- Holds the drive battery inside a robot's hub while the robot turns any way up.
- Battery: 66 × 34 × 17 mm, 85 g, on a 2 mm foam pad. A hook-and-loop strap, 20 × 1 mm, goes round its middle and has to be replaceable.
- Mounting face: a flat plate with a 50 mm round opening in its middle. Four M2.5 screws come through the plate on a 52 mm square and stand 6 mm proud. Nuts or threaded posts go on them and need at least 2 mm of thread.
- Rollers turn on all four sides, 73.6 mm apart across the centre.
- Falls and landings jolt the battery in every direction.
- Only five a year are wanted.

The rollers set the length: 73.6 mm for a 66 mm battery. With 0.4 mm of play and a 1.6 mm wall at each end, the cradle is 70 mm long and clears them by 1.8 mm.

It is a shallow tray, 9 mm high, printed in PA12. The walls stop the battery sliding and the strap stops it lifting. A 21 mm wide groove, 1.2 mm deep, takes the strap under the floor and keeps it in the middle. The strap crosses there over the plate's opening, and the tray sits flat on the plate round it. Slots through both long walls bring the strap up close beside the battery.

Two cross-bars, 10 mm wide, reach out to the four screws. They are 3 mm thick like the floor, which leaves 3 mm of thread for a nut or post. The screw holes are 2.9 mm, to allow for printing.

The part in CadQuery (millimetres):

```python
"""Battery cradle."""

import cadquery as cq

PRINTED_HOLE = 2.9              # for M2.5
DOME_PITCH = 52
POSTS = [(x * DOME_PITCH / 2, y * DOME_PITCH / 2) for x in (-1, 1) for y in (-1, 1)]
BATTERY_LENGTH = 66
BATTERY_WIDTH = 34
BATTERY_EDGE = 2
CRADLE_FLOOR, CRADLE_WALL, CRADLE_HEIGHT, CRADLE_PLAY, CRADLE_EAR = 3, 1.6, 9, 0.4, 10
STRAP_WIDTH = 20
STRAP_GROOVE = 1.2
STRAP_SLOT = 4
ON_FACE = (True, True, False)

length, width = BATTERY_LENGTH + 2 * CRADLE_PLAY, BATTERY_WIDTH + 2 * CRADLE_PLAY
ears = (
    cq.Workplane("XY")
    .rarray(DOME_PITCH, 1, 2, 1)
    .slot2D(DOME_PITCH + CRADLE_EAR, CRADLE_EAR, 90)
    .extrude(CRADLE_FLOOR)
)
pocket = (
    cq.Workplane("XY", origin=(0, 0, CRADLE_FLOOR))
    .box(length, width, CRADLE_HEIGHT, centered=ON_FACE)
    .edges("|Z")
    .fillet(BATTERY_EDGE)
)
groove = cq.Workplane("XY").box(STRAP_WIDTH + 1, BATTERY_WIDTH, STRAP_GROOVE, centered=ON_FACE)
slots = (
    cq.Workplane("XY")
    .rarray(1, BATTERY_WIDTH + STRAP_SLOT, 1, 2)    # the strap comes up beside the battery
    .rect(STRAP_WIDTH + 1, STRAP_SLOT)
    .extrude(CRADLE_HEIGHT)
)
holes = cq.Workplane("XY").pushPoints(POSTS).circle(PRINTED_HOLE / 2).extrude(CRADLE_FLOOR)

cradle = (
    cq.Workplane("XY")
    .box(length + 2 * CRADLE_WALL, width + 2 * CRADLE_WALL, CRADLE_HEIGHT, centered=ON_FACE)
    .edges("|Z")
    .fillet(BATTERY_EDGE + CRADLE_WALL)
    .union(ears)
    .cut(pocket)
    .cut(groove)
    .cut(slots)
    .cut(holes)
)

result = cradle
```
